- The sliding half of the adjustable cross member behind an exoskeleton wearer's pelvis.
- Datum: the middle of the pelvis at the normal width; y to the left, heights from the member's centre line.
- It slides in an outer box, 35.4 mm deep and 30.4 high inside, whose mouth is at y = -40. Steel strips 2 and 3 mm thick lie behind it there, up to y = 2, and press it forward.
- Travel: 20 mm in, 30 out. At 30 out it must stop against the 3 mm strip's edge.
- The right pelvic tube's sleeve sits on top from y = -130 to -60, with M6 screws at -121 and -69, 3.5 mm ahead of centre. A bar inside, 25 mm wide, takes them, and an M5 screw from behind at y = -68, 7 mm below centre.
- An M8 adjusting screw runs along the centre line.
- Load: 118 N m of twist between the hips at peak.
- Five a year.

Twist decides the section. A closed 30 mm square tube with 2 mm walls carries 118 N m at 118,000 / (2 x 28² x 2) = 38 MPa of shear. Stock 6061 tube is enough, sawn to 189 mm and drilled in a jig. It fits the outer box with 0.4 mm of play in height, and 49 mm stays inside at the full width.

The outward stop could be a screw in a long slot, but a slot would open the closed box and weaken it in twist. I drill one 4 mm hole through front and back, 5 mm from the tip. A spring pin there stands 5.2 mm out behind and meets the strip's edge after 30 mm.

Two 6.6 mm holes in the top pass the sleeve's screws, and a 5.5 mm hole in the back passes the screw that draws the inner bar against that wall. Two more 6.6 mm holes, in the underside at y = -121 and -105, 5 mm behind centre, take no screw and stay empty. At the peak torque, small spots under the sleeve's edge and at the clamping screws may yield and bed in.

The model, in OpenSCAD:

```openscad
// Inner member.

$fn = 96;

WIDTH_RANGE = [-20, 30];
PIN_D = 4;
CLEAR_5 = 5.5;
CLEAR_6 = 6.6;
HOOP_END = 60;
SLEEVE_L = 70;
MOUNT_PITCH = 52;
BEAM_CORNER = 1;
INNER_BEAM = 30;
INNER_BEAM_WALL = 2;
INNER_BEAM_Y = [-150, 39];
OUTER_BEAM = 35;
OUTER_BEAM_Y = [-40, 150];
GIB_L = 42;
GIB_Y = OUTER_BEAM_Y[0] + GIB_L / 2;
MOUNT_X = 3.5;
UNDER_HOLES = [[-5, -121], [-5, -105]];
WIDTH_PIN_Z = -7;
WIDTH_PIN_Y = GIB_Y + (GIB_L + PIN_D) / 2 + WIDTH_RANGE[1];
SLEEVE_Y = HOOP_END + SLEEVE_L / 2;
BAR_ROOM = 1;
BAR_SCREW_UP = 5;
BAR_WASHER = [5.3, 15, 1.2];
eps = 0.01;

RIGHT_MOUNTS = [for (side = [-1, 1]) -SLEEVE_Y + side * MOUNT_PITCH / 2];
RIGHT_BAR_SCREW = [
    -HOOP_END - (BAR_WASHER[1] + BAR_ROOM) / 2,
    INNER_BEAM_WALL + BAR_ROOM + BAR_SCREW_UP - INNER_BEAM / 2
];  // y and z; clear of the outer member at the least width

// A round tool from one point to another: a drilled hole.
module rod(d, start, end) {
    way = end - start;
    translate(start)
        rotate([0, acos(way[2] / norm(way)), atan2(way[1], way[0])])
            cylinder(d = d, h = norm(way));
}

// A hole at height z, right through along x.
module across(d, z, reach = 30) {
    rod(d, [-reach, 0, z], [reach, 0, z]);
}

module mount_holes(places, d = CLEAR_6, floor = 0) {
    for (y = places)
        rod(d, [MOUNT_X, y, floor], [MOUNT_X, y, OUTER_BEAM]);
}

module box_section(front, depth, height, wall, span) {
    length = span[1] - span[0];
    translate([front - depth / 2, span[1], 0])
        rotate([90, 0, 0])
            difference() {
                linear_extrude(length)
                    offset(r = BEAM_CORNER)
                        square([depth - 2 * BEAM_CORNER, height - 2 * BEAM_CORNER], center = true);
                translate([0, 0, -eps])
                    linear_extrude(length + 2 * eps)
                        square([depth - 2 * wall, height - 2 * wall], center = true);
            }
}

difference() {
    box_section(INNER_BEAM / 2, INNER_BEAM, INNER_BEAM, INNER_BEAM_WALL, INNER_BEAM_Y);
    mount_holes(RIGHT_MOUNTS);
    rod(CLEAR_5,
        [0, RIGHT_BAR_SCREW[0], RIGHT_BAR_SCREW[1]],
        [-INNER_BEAM, RIGHT_BAR_SCREW[0], RIGHT_BAR_SCREW[1]]);
    for (p = UNDER_HOLES)
        rod(CLEAR_6, [p[0], p[1], 0], [p[0], p[1], -INNER_BEAM]);
    translate([0, WIDTH_PIN_Y, 0])
        across(PIN_D, WIDTH_PIN_Z);
}
```
